Two solar panels on a field robot are each swung by a linear actuator, and both actuators push from one stand in the middle of the machine. The stand is a pair of identical plates on the two vertical faces of a 20 mm square slotted rail; design that plate. Measure from the rail's centre line, at mid-length.

The actuators' lower pins, 7.95 mm across, sit 128.5 mm to each side and 164 up, and pass through both plates. Each actuator leans outward at 46 to 53 degrees from level and pushes with up to 500 N, alone or with the other; a plate takes half. Its eye fits between the plates, but its 28 mm tube, which begins 20 mm from the pin, is too wide to.

M5 nuts can sit anywhere along the rail's slots. Outdoor air, some fertilizer dust. Four a year.

An actuator's push runs down and inward, almost through the foot of the stand, so the stem's bending fades toward the rail. With one actuator pushing alone it is about 20 N m at the stem's top, where 80 × 3 mm keeps it to 6 MPa, and at most 5 N m at the foot. The arms are stressed more. Each carries up to 200 N of downward load 88 mm from its root, about 18 N m. At 46 mm deep and 3 mm thick, the root has 1,058 mm³ of section modulus, which gives 17 MPa.

So a flat T in 3 mm 5052-H32 is enough: laser-cut, without a bend, and it resists the salts bare. The arms taper toward the pins, and the stem narrows to about 69 mm. At the pin, 250 N on 8 × 3 mm is 10 MPa.

The plate ends 12 mm beyond each pin with rounded corners. The actuator's wide tube starts at 20, so it swings clear. The pin holes are 8.2. Below, two 5.5 mm holes 70 mm apart take screws into the rail's slot, and the foot is 96 wide to hold them.

CAD program (CadQuery, mm):

```python
"""Strut plate. X runs along the rail from its mid-length and Y runs up; the rail's centre line lies at Y = 370."""

import cadquery as cq

BOTH = (1, -1)
CLEAR = {3: 3.4, 4: 4.5, 5: 5.5, 6: 6.6, 12: 12.5}  # clearance holes by thread
BAR = 20
HALF = 10
SHEET = 3  # the plate's thickness
BASE_Z = 240
DECK_POST_L = 110
DECK_Z = BASE_Z + DECK_POST_L + BAR
STRUT_FOOT = (128.5, 534)
STAND_BOLT_X = 35
PIVOT_HOLE = 8.2

x, z = STRUT_FOOT
half = [(48, DECK_Z - HALF, 3), (48, DECK_Z + 14, 10), (34, 420, 30), (40, z - 34, 25), (x + 12, z - 11, 11), (x + 12, z + 12, 11)]
corners = [(u, v) for u, v, r in half] + [(-u, v) for u, v, r in half[::-1]]
plate = cq.Workplane("XY").polyline(corners).close().extrude(SHEET)

for u, v, r in half:
    plate = (
        plate.edges("|Z")
        .filter(lambda e: abs(abs(e.Center().x) - u) < 0.01 and abs(e.Center().y - v) < 0.01)
        .fillet(r)
    )

plate = (
    plate.faces(">Z")
    .workplane(origin=(0, 0, 0))
    .pushPoints([(s * STAND_BOLT_X, DECK_Z) for s in BOTH])
    .hole(CLEAR[5])
    .pushPoints([(s * x, z) for s in BOTH])
    .hole(PIVOT_HOLE)
)

result = plate
```
